- Holds the outer ring of the fixed front bearing in a servo motor's aluminium bracket, so that the shaft cannot move inward.
- Datum: the bearing's exposed face. The outer ring is 35 mm across, and its solid land begins at 29.4 mm. Inside that lie the seal and the turning inner ring.
- The bracket's boss face lies 0.15 mm below the datum. It has three M3 tapped holes on a 43 mm circle, at 90°, 210° and 330°.
- A 19 mm shaft turns through the middle at 3,000 rpm.
- Windings lie all round, outside 52 mm diameter.
- Thrust: 147 N, away from the bearing's seat.
- Clean, dry interior; 5,000 a year.

The thrust is small, 147 / 3 = 49 N a screw, so a flat ring of DC01 sheet will do. It is stamped and zinc plated, 1.52 mm thick. A turned ring would be no better and cost more.

The bore is 29.5 mm. That covers the outer ring's land, 2.75 mm wide on each side, and stays off the seal and everything that turns. The outside is 50 mm, which leaves 1.8 mm of metal beyond each screw hole and at least 1 mm to the windings.

The three holes are 3.4 mm, to clear M3. Because the bearing stands 0.15 mm proud of the boss, the screws pull the ring onto the bearing first. It therefore grips the bearing instead of bottoming on the bracket. With no bends or formed edges, either face can go down.

CAD program (CadQuery, mm):

```python
"""Bearing retainer."""

import math
import cadquery as cq

M3_CLEAR = 3.4
RETAINER_D, RETAINER_BORE, RETAINER_T, RETAINER_PCD = 50, 29.5, 1.52, 43
RETAINER_ANGLES = (90, 210, 330)


def polar(radius, angle):
    return radius * math.cos(math.radians(angle)), radius * math.sin(math.radians(angle))


def ring(radius, angles):
    return [polar(radius, a) for a in angles]


retainer = (
    cq.Workplane("XY")
    .circle(RETAINER_D / 2)
    .circle(RETAINER_BORE / 2)
    .pushPoints(ring(RETAINER_PCD / 2, RETAINER_ANGLES))
    .circle(M3_CLEAR / 2)
    .extrude(RETAINER_T)
)

result = retainer
```
